- Closes a terminal box at the foot of a robot, and carries the bracket on which the water and air hoses end.
- Datum: top face of the box below, at the hood's middle; x forward, y left, z up.
- It covers a tray 198 mm long (x) and 488 mm wide, with ledges at z 117. The tray has its own front and rear walls.
- Four M6 nuts in the ledges, at x ±77, y ±215.
- The hose bracket's arms lie against the sides at y ±252. Each takes two M6 from outside, at x −74, z 23 and x −87, z 81.
- Bracket, fittings and hoses weigh about 10 kg and hang out behind.
- Users remove it to reach their terminals.
- 1,000 a year; splashes and weld dust.

Front and rear are closed already, but for 5 mm beside the tray's walls, so a top and two sides will do: a 3 mm mild-steel strip with two bends, cut by laser and powder-coated.

Inside it is 498 mm wide, 5 mm clear of the tray on each side. That room is needed for the bracket's clinch nuts, which stand 4 mm inwards. With nuts fixed in the sheet, the bracket goes on from outside without a hand in the box.

The top lies on the tray's ledges, so the weight goes down through the tray's walls and not through the hood's lower edges. These stop 1 mm above the box below, and the paint isn't rubbed. Its length matches the tray's 198 mm.

Bare sheet alone wouldn't keep out splashes and weld dust. Beside the tray's front and rear walls it leaves four slots, 5 mm wide and about 115 mm high, and the sides are open along their lower edges too. So each side has a strip of soft closed-cell EPDM foam, 8 mm thick and 6 mm wide, glued inside along its front, rear and lower edges after coating. The tray's edges press it to 5 mm, and at that width it clears the nuts. The hood slides on from behind, and the tray's edges rub along the foam, so its inner face has a smooth skin. It still wears, and a torn strip has to be renewed.

The two screws on each side sit 58 mm apart in height, which lets them resist the tipping of hoses that hang behind.

Nothing steadies the hood itself once its four top screws are out. The 10 kg hang about 100 mm behind its rear edge, and its own 3.4 kg lie 99 mm ahead of that edge: 1,000 kg mm against 340, so it tips backwards off the tray. The bracket has to come off first, and a label on the hood's top, between the two rear screws, says so and gives the weight that has to be held.

The model, in CadQuery:

```python
"""Process hood, drawn from the robot's origin: the brief's datum lies at x -501, y 0, z 215."""

import cadquery as cq

CLEARANCE = {3: 3.4, 4: 4.5, 5: 5.5, 6: 6.6, 8: 9, 10: 11, 12: 13.5, 16: 17.5}
CLINCH_NUTS = {6: (8.7, 0.9, 11, 4), 8: (10.5, 1.4, 12.7, 5.5)}  # shank, its length, body, its height
TUNNEL_TOP = 212
BOX_Y = 252
BOX_SHEET = 3
PROCESS_BOX = (-600, -402, 335)  # from x, to x, top

BOX_TOP = TUNNEL_TOP + BOX_SHEET
BOX_IN = BOX_Y - BOX_SHEET
HOOD_SPOTS = [(x, y) for x in (PROCESS_BOX[0] + 22, PROCESS_BOX[1] - 22) for y in (-215, 215)]
LINE_BRACKET_SPOTS = [(-575, 238), (-588, 296)]  # x, z on both sides
TRAY_TOP = PROCESS_BOX[2] - BOX_SHEET
BEND = 1.5 * BOX_SHEET  # inside radius


def block(half_width, top, radius):
    """A block over the hood's length, with its upper long edges rounded."""
    return (
        cq.Workplane("YZ", origin=(PROCESS_BOX[0], 0, 0))
        .moveTo(-half_width, BOX_TOP + 1)
        .lineTo(half_width, BOX_TOP + 1)
        .lineTo(half_width, top)
        .lineTo(-half_width, top)
        .close()
        .extrude(PROCESS_BOX[1] - PROCESS_BOX[0])
        .edges("|X and >Z")
        .fillet(radius)
    )


# After coating, foam strips 8 thick and 6 wide are glued inside the sides, along their front, rear and lower edges.
# A label on top, between the rear screws, tells users to take the hose bracket off first
hood = block(BOX_Y, PROCESS_BOX[2], BEND + BOX_SHEET).cut(block(BOX_IN, TRAY_TOP, BEND))

screw_holes = (
    cq.Workplane("XY", origin=(0, 0, TRAY_TOP - 1))
    .pushPoints(HOOD_SPOTS)
    .circle(CLEARANCE[6] / 2)
    .extrude(BOX_SHEET + 2)
)
clinch_holes = (
    cq.Workplane("XZ")
    .pushPoints(LINE_BRACKET_SPOTS)
    .circle(CLINCH_NUTS[6][0] / 2)
    .extrude(BOX_Y + 1, both=True)
)

result = hood.cut(screw_holes).cut(clinch_holes)
```
